Two linear axes of a laboratory machine each have a drag chain for their leads. This bracket ties the chain's moving end to the axis' saddle. Heights are from the rail's bed, distances from the rail's centre line.

- The saddle's side face is at 25 mm. It has two M4 threads, 12 mm apart along the rail, at height 28 mm.
- The chain is 22 mm wide, centred at 42.5 mm. The top of its moving end is at height 47 mm and may be raised by 1 mm.
- That end is level with the saddle's middle and has two holes for M3, 8 mm apart across the chain.
- On one axis a beam lies on the saddle from height 40 to 48 mm and ends 0.5 mm inside the side face. The housing's wall is at 63.5 mm.
- The chain weighs 44 g, 0.43 N.
- 400 a year.

The top of the chain's end is 19 mm above the saddle's threads and to one side of them, with a beam in the way above the saddle. An angle fits round this: one leg goes up the saddle's side, and a flange turns outward over the chain.

It is 2 mm 5052 sheet, laser-cut, bent once and tumbled. The chain runs 6.5 mm from the saddle, and the sheet leaves 4.5 mm of that free.

The flange's underside is at height 48 mm, so the chain is drawn up 1 mm against it. The flange is 28.5 mm long and ends level with the chain's outer side, 10 mm from the housing.

The load hardly counts. At the weakest section, through the two 4.5 mm screw holes, 17 mm of the 26 mm width is left: 0.43 N x 17.5 mm / (17 x 2²/6) = 0.7 MPa.

CAD program (CadQuery, mm):

```python
"""Chain arm, drawn upside down: z runs down from the flange's top, 50 mm above the rail's bed,
and y runs outward from the saddle's side face, 25 mm from the rail's centre line."""

import cadquery as cq

SCREW_H = 28
SADDLE_W = 50
CHAIN = (11, 22, 7, 16, 18, 17)
CHAIN_OFFSET = 42.5
CHAIN_HOLES = 8
CHAIN_GAP = 1
ARM_W = 26
ARM_T = 2
ARM_PITCH = 12


def chain_height(size):
    """From the bed to the underside of what carries the moving end."""
    return size[0] + 2 * size[4] + CHAIN_GAP


def angle(width, foot, height, thickness, radius):
    """A sheet with one bend: the foot runs along y, the wall up z."""
    return (
        cq.Workplane("YZ")
        .polyline([
            (0, 0),
            (foot, 0),
            (foot, thickness),
            (thickness, thickness),
            (thickness, height),
            (0, height),
        ])
        .close()
        .extrude(width / 2, both=True)
        .edges("|X")
        .edges(cq.selectors.NearestToPointSelector((0, 0, 0)))
        .fillet(radius + thickness)
        .edges("|X")
        .edges(cq.selectors.NearestToPointSelector((0, thickness, thickness)))
        .fillet(radius)
    )


size = CHAIN

drop, reach = chain_height(size) + ARM_T - SCREW_H, CHAIN_OFFSET - (SADDLE_W + CHAIN[1]) / 2 + size[1]
arm = (
    angle(ARM_W, reach, drop + 7, ARM_T, ARM_T)
    .copyWorkplane(cq.Workplane("XZ", origin=(0, 0, drop)))
    .rarray(ARM_PITCH, 1, 2, 1)
    .circle(4.5 / 2)
    .cutBlind(-2 * ARM_T)
    .copyWorkplane(cq.Workplane("XY", origin=(0, reach - size[1] / 2, 0)))
    .rarray(1, CHAIN_HOLES, 1, 2)
    .circle(3.4 / 2)
    .cutBlind(2 * ARM_T)
)

result = arm
```
